- A slotted optical switch tells a slide where the middle of its stroke is. This part cuts the switch's beam.
- Datum: midway between two M2 threads, 5 mm apart along the travel x, in the carriage's end face. z points to the switch.
- The end face is 10 mm long in x and reaches 6 mm each way in z.
- Switch: its slot is 3.2 mm wide, opens at z 7 and has its floor at z 13. The slot's middle plane lies 0.5 mm out from the end face. The beam is at x +5 with the slide at mid-stroke.
- Travel: ±7.5 mm at up to 50 mm/s. The beam must stay cut over the whole half of the stroke toward +x, and clear over the other half.
- Room: a fixed pillar stands 3.5 mm out from the end face; M2 screw heads take 2 mm of that.
- No load. Stray reflections must not reach the switch.
- 150 a year.

The beam has to change exactly at mid-stroke and then stay that way to the end. A plain rectangle does this: one edge lies at x +5, on the beam, and the flag is 10 mm wide. After 7.5 mm of travel 2.5 mm of it still covers the beam, so the controller always knows which half the slide is in.

I cut it by laser from 1 mm 304 sheet, with no bends. With the 2 mm screw heads it stands 3 mm out, which leaves 0.5 mm to the pillar. The same thickness puts it in the middle of the switch's slot, with 1.1 mm free on each side.

It reaches to z 12. That is 5 mm into the slot, and 1 mm short of its floor. Behind the screws it ends 3 mm past their line, on the carriage's face.

Two Ø2.4 holes take the M2 screws, and two screws keep it from turning. Bare stainless would reflect light into the switch, so it is blackened.

CAD program (CadQuery, mm):

```python
"""Flag. Origin at the brief's datum; z points out from the carriage's face, and x and y run against the brief's x and z, so the switch lies toward -y."""

import cadquery as cq

BOTH = (-1, 1)
CLEARANCE = {2: 2.4, 2.5: 2.9, 3: 3.4, 4: 4.5}  # ISO 273 medium
TIP_R = 1
SHEET = 1
LUG_T = 10
FLAG_SCREW = 2.5
FLAG_TOP = 3
FLAG_DROP = 12

length = LUG_T

result = (
    cq.Workplane("XY")
    .center((LUG_T - length) / 2, (FLAG_TOP - FLAG_DROP) / 2)
    .rect(length, FLAG_DROP + FLAG_TOP)
    .extrude(SHEET)
    .edges("|Z")
    .fillet(TIP_R)
    .cut(
        cq.Workplane("XY")
        .pushPoints([(FLAG_SCREW * s, 0) for s in BOTH])
        .circle(CLEARANCE[2] / 2)
        .extrude(SHEET)
    )
)
```
